- Bottom of an open bin on a small rover, into which a crane sets 50 mm steel cubes.
- Datum: front edge of the deck, centre line and deck top.
- Side walls: inner faces 169 either side of the centre line.
- Rear wall: front face 445 back.
- In front a panel leans over the bin. Its underside is 171 back at 24 up and 216 back at 74 up.
- Supports, 18 up: two narrow ones at 156 either side, 6 wide and ending 250 back, and a cross bar from 427 to 433 back. In front of 194 the narrow ones rise along the leaning panel, to 28 behind it.
- At 364 back, on both sides, a lead with an 8 x 6 mm plug must pass down along the side wall.
- Rain must run off.
- Load: 1 kg, possibly dropped 120 mm.
- Two a year.

From the narrow supports back to the bar the free span is 177 mm, but near the front edge the floor spans the 306 mm between the narrow supports. A 1 kg cube in the middle there gives 10 × 306 / 4 = 765 N mm. On a strip only as wide as the cube, 6 mm plywood then sees 2.6 MPa. A drop of 120 mm loads it many times more and is still to be tested. The sheet is laser-cut, painted and glued to its supports.

It is 337.2 mm wide, with 0.4 mm of play at each side, and stops 0.4 mm short of the rear wall.

The front edge lies 206 mm back. That leaves a gap of 26 mm to the leaning panel, where water runs off. A cube on the floor cannot reach the gap, because its top edge meets the panel at 216 mm.

A round-ended notch, 14 mm wide and 14 mm deep, in each side edge lets the lead pass with its plug on.

The part in CadQuery (millimetres):

```python
"""Bin floor. The origin is the middle of its front edge, on the underside: 206 back and 18 up from the datum."""

import cadquery as cq

T = 6
PLAY = 0.4
PLUG_WAY = 14
SIDE_X = 172
SIDE_IN = SIDE_X - T / 2
INNER_W = 2 * SIDE_IN - 2 * PLAY
STAR_Y = 364
BULKHEAD_Y = 448
BIN_FRONT_Y = 206
BOX_FRONT_Y = BULKHEAD_Y - T / 2
SIDES = (-1, 1)


def both(x, ys):
    """Points at -x and +x for each y."""
    return [(side * x, y) for side in SIDES for y in ys]


floor = (
    cq.Workplane("XY")
    .box(INNER_W, BOX_FRONT_Y - BIN_FRONT_Y - PLAY, T, centered=(True, False, False))
    .pushPoints(both(INNER_W / 2, [STAR_Y - BIN_FRONT_Y]))
    .slot2D(2 * PLUG_WAY, PLUG_WAY)  # for the leads and their plugs; rain runs off the front edge, under the leaning panel
    .cutBlind(T)
)

result = floor
```
